We need 40 a year of the lower filling for the outermost bay of a drone's left wing. It backs a 0.75 mm plastic skin against buckling and 2.1 kPa of air load, and is glued to that skin, to an upper half at the chord plane (z 0) and to the spar. A web, glued to the upper half, stands behind, and leans 3.1° with its foot forward. Ribs close the bay at y 1786 and y 2952 from the centreline.

The section is NACA 2415. Its leading edge, measured aft from the nose, moves from x 1283 inboard to x 1322 outboard, its trailing edge from x 1709 to x 1629, and the web's front face, at z 4.5, from x 1600 to x 1521. The spar tube is 34 mm across, at x 1402 and z 8. An aileron servo in its frame sits against the web at y 2370. It takes 122 mm along the web and reaches 88 mm ahead of it, through the full depth of the lower half. The tongues of four hinge tangs, 2 mm thick, stand 3 mm out of the web's front face at y 1792, 2169, 2568 and 2944, and reach down to z -3.2. Low mass matters.

A servo has to fit through this part, and the rest only supports skin, so most of it can be hollow. It is rigid foam, routed from a slab on both faces, which needs no mould.

Three hollows leave a 4 mm liner under the skin. The walls are a saddle under the spar, 0.6 of the tube's width with a round bed, one 4 mm wall behind it, and a 4 mm wall along the web. I put the middle wall about a third of the way from the spar's axis to the web. There it passes just ahead of the servo and runs unbroken from rib to rib; a wall halfway would be cut in two.

The servo's notch is 128 mm along the web and ends about 93 mm ahead of it. That leaves 3 mm at each side and 5 mm in front. Its corners have a 7 mm radius for the cutter. The rear edge is upright and stops 0.8 mm short of the web's face at z 4.5. As the web leans, about 0.6 mm of that is left at the chord plane and nothing at the skin.

A plain rear wall would hold the web off, as the tangs' tongues would run about 2.5 mm into it. So four slots, 4 mm wide, cross that wall from the chord plane down to z -4. That leaves about 0.9 mm at each side of a tongue and 0.8 mm under it. They go right through, since a blind slot would leave less than 2 mm of foam in front. The tongues reach up to z 15 in the upper half, so I ask its designer for slots of the same width up to z 16.

CAD program (CadQuery, mm):

```python
"""Left aileron bottom core.

x runs aft from the nose, y to the right wing, z up from the chord plane. The core is built for the right wing and mirrored at the end, so it lies at minus y.
"""

import math
import cadquery as cq

BOND = 0.15
PLY = 6
LEAD_X, LEAD_SWEEP, TRAIL_X, TRAIL_SWEEP = 1222, 0.034, 1830, -0.068
WING_FOIL = (0.15, 0.02)  # thickness and camber: NACA 2415
SKIN = 0.75
EDGE = 1.8
SPAR_X, SPAR_Z = 1402, 8
OUTER_SPAR = (34, 2.5)
RIBS = (1780, 2952)  # inboard faces
CORE_NOSE, CORE_CORNER = 2.5, 7  # set back for the glue bead; corners of notches
LINER, CELL_CORNER, CORE_LAND, SADDLE = 4, 6, 14, 0.6  # walls; fillets; solid at nose; share of a spar's width that it lies on
CORE_WEB_AT = 0.3  # share of the aileron's bay
AILERON = (14.5, 85, 1150)
AILERON_Y = 2370
AILERON_Z = 4.5
AILERON_DROOP = 3.1
WEB_X = -19
WEB_T = 4
AILERON_TANGS = (-577.3, -200, 200, 577.3)  # along the hinge
TANG_SLOT = (12, 4, -4)  # for a tang's tongue: length fore and aft, width, height of its floor
SERVO_FRAME = (61, 10, 9)  # half length along the web, width of its arms, half height


def solve(function, low, high):
    """Where the function passes through zero."""
    rising = function(high) > function(low)
    for _ in range(36):
        middle = (low + high) / 2
        low, high = (low, middle) if (function(middle) > 0) == rising else (middle, high)
    return middle


def steps(start, end, count):
    return [start + (end - start) * k / count for k in range(count + 1)]


def naca(foil, u):
    """Height of the lower side of a four-digit section of chord 1."""
    s = u * u
    camber = s * (0.8 - s) / 0.16 if s < 0.4 else (0.2 + 0.8 * s - s * s) / 0.36
    return foil[1] * camber - 5 * foil[0] * (0.2969 * u - 0.126 * s - 0.3516 * s ** 2 + 0.2843 * s ** 3 - 0.1036 * s ** 4)


def wing_plan(y):
    """Leading and trailing edge."""
    return LEAD_X + LEAD_SWEEP * y, TRAIL_X + TRAIL_SWEEP * y


def surface(y, u):
    """The wing's lower side, as x + z * 1j."""
    lead, trail = wing_plan(y)
    chord = trail - lead
    return complex(lead + chord * u * u, chord * naca(WING_FOIL, u) - EDGE * u * u)


def inset(y, u, wall):
    """The point of the section at y that lies a wall's thickness under the surface."""
    point, e = surface(y, u), 1e-4
    along = surface(y, u + e) - surface(y, u - e)
    inward = 1j * along / abs(along)
    slope = ((surface(y + e, u) - point) / inward).real / e
    return point + inward * wall * math.hypot(1, slope)


def xz(points):
    return [(p.real, p.imag) for p in points]


def at_y(y):
    """The plane of a rib: its x runs aft, its y up."""
    return cq.Workplane("XZ", origin=(0, y, 0))


AILERON_SWEEP = math.degrees(math.atan(-TRAIL_SWEEP))


def aileron_hinge(droop=AILERON_DROOP):
    """In the wing: y is the hinge, x points along the aileron."""
    x = wing_plan(AILERON_Y)[1] - AILERON[1] / math.cos(math.radians(AILERON_SWEEP))
    return (
        cq.Location((x, AILERON_Y, AILERON_Z))
        * cq.Location((0, 0, 0), (0, 0, 1), AILERON_SWEEP)
        * cq.Location((0, 0, 0), (0, 1, 0), droop)
    )


def spot(place, *point):
    return cq.Vector(*(place * cq.Location(point)).toTuple()[0])


def web_front(y):
    """x of the aileron web's front face at the hinge's height."""
    hinge = aileron_hinge()
    front = spot(hinge, WEB_X - WEB_T, 0, 0)
    along = spot(hinge, 0, 1, 0) - spot(hinge, 0, 0, 0)
    return front.x + (y - front.y) * along.x / along.y + (AILERON_Z - front.z) * math.tan(math.radians(AILERON_DROOP))


def rear(y):
    return web_front(y) - 0.8


def walls(y):
    """The middle and the thickness of each wall between the cells."""
    return [
        (wing_plan(y)[0] + CORE_LAND, 0),
        (SPAR_X, SADDLE * OUTER_SPAR[0]),
        (SPAR_X + 8 + CORE_WEB_AT * (web_front(y) - SPAR_X - 8), LINER),
        (rear(y), 2 * LINER),
    ]


def core_section(y):
    """The core's outer face at y, from the nose to the trailing edge, closed above the chord plane."""
    depth, until = SKIN + BOND, wing_plan(y)[1] - 2
    last = solve(lambda u: inset(y, u, depth).real - until, 0.3, 1.02)
    top = xz(inset(y, u, depth) for u in steps(0, last, 18))
    return (
        at_y(y)
        .spline(top, parameters=list(range(len(top))))
        .lineTo(top[-1][0], 5)
        .lineTo(top[0][0], 5)
        .close()
        .val()
    )


def cell_section(k, y):
    """The hollow between wall k and the next, with fillets along its floor."""
    (a, s), (b, t) = walls(y)[k:k + 2]
    front, back = a + s / 2, b - t / 2
    depth = SKIN + BOND + LINER
    limits = [solve(lambda u: inset(y, u, depth + CELL_CORNER).real - x, 0.12, 1) for x in (front + CELL_CORNER, back - CELL_CORNER)]
    floor = [inset(y, u, depth) for u in steps(*limits, 10)]

    def corner(i, way):
        centre = inset(y, limits[i], depth + CELL_CORNER)
        wall = centre + way * CELL_CORNER
        out = (wall + floor[i]) / 2 - centre
        return xz((wall, centre + CELL_CORNER * out / abs(out), floor[i]))

    wall_0, middle_0, floor_0 = corner(0, -1)
    wall_1, middle_1, floor_1 = corner(-1, 1)
    return (
        at_y(y)
        .moveTo(*wall_0)
        .threePointArc(middle_0, floor_0)
        .spline(xz(floor), parameters=list(range(len(floor))))
        .threePointArc(middle_1, wall_1)
        .lineTo(wall_1[0], 20)
        .lineTo(wall_0[0], 20)
        .close()
        .val()
    )


start, end = RIBS[0] + PLY + BOND, RIBS[1] - BOND
past = (start - 8, end + 8)

# Seen from above
nose = [(wing_plan(y)[0] + SKIN + CORE_NOSE, y) for y in (end, start)]
tail = [(rear(y), y) for y in (start, end)]
outline = cq.Workplane("XY", origin=(0, 0, -BOND / 2)).polyline(nose + tail).close().extrude(-60)

# Room for the servo and its frame
servo_notch = (
    cq.Workplane(cq.Plane(aileron_hinge(droop=0)))
    .center(-60, 0)
    .rect(112, 2 * SERVO_FRAME[0] + 6)
    .extrude(60, both=True)
    .edges("|Z")
    .fillet(CORE_CORNER)
)

piece = (
    cq.Workplane(obj=cq.Solid.makeLoft([core_section(y) for y in (start - 2, end + 2)], True))
    .intersect(outline)
    .cut(servo_notch)
)

for k in range(3):
    piece = piece.cut(cq.Workplane(obj=cq.Solid.makeLoft([cell_section(k, y) for y in past], True)))

spar_bed = at_y(past[1]).center(SPAR_X, SPAR_Z).circle(OUTER_SPAR[0] / 2 + BOND).extrude(past[1] - past[0])
piece = piece.cut(spar_bed)

# the tangs' tongues stand 3 mm out of the web; their slots go right through the rear wall
length, width, floor_z = TANG_SLOT
tongues = [spot(aileron_hinge(), WEB_X - WEB_T - 3, y, 0) for y in AILERON_TANGS]
slots = (
    cq.Workplane("XY", origin=(0, 0, floor_z))
    .pushPoints([(tongue.x, tongue.y) for tongue in tongues])
    .rect(length, width)
    .extrude(40)
)
piece = piece.cut(slots)

result = piece.mirror("XZ")
```
